- Holds down the small gearmotor that moves a drone's landing legs. Sizes in mm from the motor's axis and its front face; "ahead" is toward the output.
- Motor: 6.0 across, 21 long, glued into two open saddles 2.2 and 16.1 behind its face; the glue keeps its case from turning.
- Screw bosses for 1.6 mm tapping screws stand beside those saddles, 5.1 to one side of the axis, with tops 3.0 above it.
- The motor's pinion has teeth 5.8 across, 0.5 to 3.1 ahead of the face, and ends in a 3.4 sleeve, 3.5 to 5.1 ahead. The cover below has the lower half of its bearing; the upper half is missing.
- A gear of 6.1 radius turns from 1.0 to 3.0 ahead, its axis 8.2 to the other side. Tooth force is up to 26 N, up or down.
- Free height above the axis: 5.1 over the motor, 6.3 over the screws.
- 150,000 a year; -10 to 40 °C.

The tooth force can lift the pinion's sleeve, so the strap that holds the motor also becomes the cap of that bearing. One part does both jobs, and the two halves of the bearing close round the sleeve with 0.12 mm of play.

It is a flat plate, 1.7 mm thick, that lies on the two screw bosses and ends 4.7 mm above the axis, inside the free height. Two narrow ribs under it are hollowed to the motor's 6 mm and press on its case. Both screws are on one side of the motor, and the plate reaches over from there as a short bracket, so I use PA6-GF30 for stiffness.

A notch 1 mm deep in the other edge keeps clear of the large gear. All the features face up or down, so a simple mould without slides makes it.

The part in build123d (millimetres):

```python
"""Drive strap. Holds the gearmotor in its saddles, and is the cap of the pinion's outboard bearing.

Drawn in the drone's coordinates: the motor's axis runs along y at x = -13.8, z = 10.2, and its front face is at y = 6.6. Ahead is +y, up is +z, and the screws are toward +x.
"""

import math
from build123d import *

LEG_AXIS = (-22, 10.2)
MODULE = 0.4
WHEEL_TEETH = 29
PINION_TEETH = 12
PINION_Y, JOURNAL_D, JOURNAL_Y = (7.1, 9.7), 3.4, (10.1, 11.7)  # its teeth, and its sleeve that runs in an outboard bearing
DRIVE_X = LEG_AXIS[0] + MODULE * (WHEEL_TEETH + PINION_TEETH) / 2
DRIVE_D, DRIVE_Y, DRIVE_SADDLES, STRAP_X, STRAP_T = 6, (-14.4, 6.6), (-9.5, 4.4), -8.7, 1.7
CLEAR = 1.9


def slope(degrees):
    return math.tan(math.radians(degrees))


def outline(points, radius=0, inset=0.0, at=Plane.XY):
    """A closed polygon with rounded corners, moved in by inset."""
    corners = [Vector(p) for p in points]
    radii = radius if isinstance(radius, (tuple, list)) else [radius] * len(corners)
    turn = math.copysign(1, sum(a.cross(b).Z for a, b in zip(corners, corners[1:] + corners[:1])))
    arcs = []
    for before, corner, after, r in zip(corners[-1:] + corners, corners, corners[1:] + corners[:1], radii):
        a, b = (corner - before).normalized(), (after - corner).normalized()
        bend = math.atan2(a.cross(b).Z, a.dot(b))
        inward = (Vector(-a.Y, a.X) + Vector(-b.Y, b.X)).normalized() * turn
        corner, way = corner + inward * inset / math.cos(bend / 2), math.copysign(1, bend * turn)
        r = r and max(r - inset * way, 0.2)
        run = r * abs(math.tan(bend / 2))
        arcs.append([at.from_local_coords(p) for p in (corner - a * run, corner + inward * way * r * (1 / math.cos(bend / 2) - 1), corner + b * run)])
    edges = []
    for arc, following in zip(arcs, arcs[1:] + arcs[:1]):
        if (arc[0] - arc[2]).length > 1e-6:
            edges.append(Edge.make_three_point_arc(*arc))
        edges.append(Edge.make_line(arc[2], following[0]))
    return Wire(edges)


def across(axis, value):
    """The plane square to an axis, with (y, z), (x, z) or (x, y) as its coordinates."""
    return {"x": Plane.YZ.offset(value), "y": Plane.XZ.offset(-value), "z": Plane.XY.offset(value)}[axis]


def prism(points, axis, start, end, radius=0, inset=0.0, draft=0.0):
    """An outline run along an axis; with draft it narrows toward its end."""
    first = outline(points, radius, inset, across(axis, start))
    if not draft:
        return Solid.extrude(Face(first), across(axis, end).origin - across(axis, start).origin)
    return Solid.make_loft([first, outline(points, radius, inset + abs(end - start) * slope(draft), across(axis, end))], ruled=True)


def oblong(a0, a1, b0, b1):
    return [(a0, b0), (a1, b0), (a1, b1), (a0, b1)]


def centred(length, width, a=0.0, b=0.0):
    return oblong(a - length / 2, a + length / 2, b - width / 2, b + width / 2)


def peg(d, axis, start, end, at=(0, 0), draft=0.0):
    """A round boss or hole along an axis; with draft it narrows toward its end."""
    a, b = (across(axis, v).from_local_coords(at) for v in (start, end))
    plane, length = Plane(a, z_dir=b - a), abs(end - start)
    return Solid.make_cone(d / 2, d / 2 - length * slope(draft), length, plane) if draft else Solid.make_cylinder(d / 2, length, plane)


def journal_bore():
    return peg(JOURNAL_D + 0.12, "y", PINION_Y[1], JOURNAL_Y[1] + 1, (DRIVE_X, LEG_AXIS[1]))


z, front, rear, end = LEG_AXIS[1], DRIVE_X - 3.0, STRAP_X + 2.0, JOURNAL_Y[1] + 0.1
top, plan = z + DRIVE_D / 2, [(front, DRIVE_SADDLES[0] - 2.4), (rear, DRIVE_SADDLES[0] - 2.4), (rear, end), (front, end), (front, JOURNAL_Y[0] - 0.1), (front + 1, JOURNAL_Y[0] - 0.1), (front + 1, DRIVE_Y[1]), (front, DRIVE_Y[1])]
with BuildPart() as strap:
    add(prism(plan, "z", top, top + STRAP_T, (1.5, 1.5, 1.5, 0.3, 0.3, 0.3, 0.3, 0.3), 0, 2))
    add([prism(centred(DRIVE_D - 0.6, 1.0, DRIVE_X, y), "z", top + 0.2, top - 2, 0, 0, 1) for y in (DRIVE_SADDLES[0] + 3, DRIVE_SADDLES[1] - 3)])
    add(prism(oblong(DRIVE_X - 2.8, DRIVE_X + 2.8, *JOURNAL_Y), "z", top + 0.2, z + 0.1, 0, 0, 1))
    add([peg(DRIVE_D, "y", DRIVE_Y[0], DRIVE_Y[1], (DRIVE_X, z - 0.02)), peg(DRIVE_D + 0.6, "y", DRIVE_Y[1], JOURNAL_Y[0] - 0.15, (DRIVE_X, z)), journal_bore()], mode=Mode.SUBTRACT)
    add([peg(CLEAR, "z", top - 1, top + 3, (STRAP_X, y)) for y in DRIVE_SADDLES], mode=Mode.SUBTRACT)

result = strap.part
```
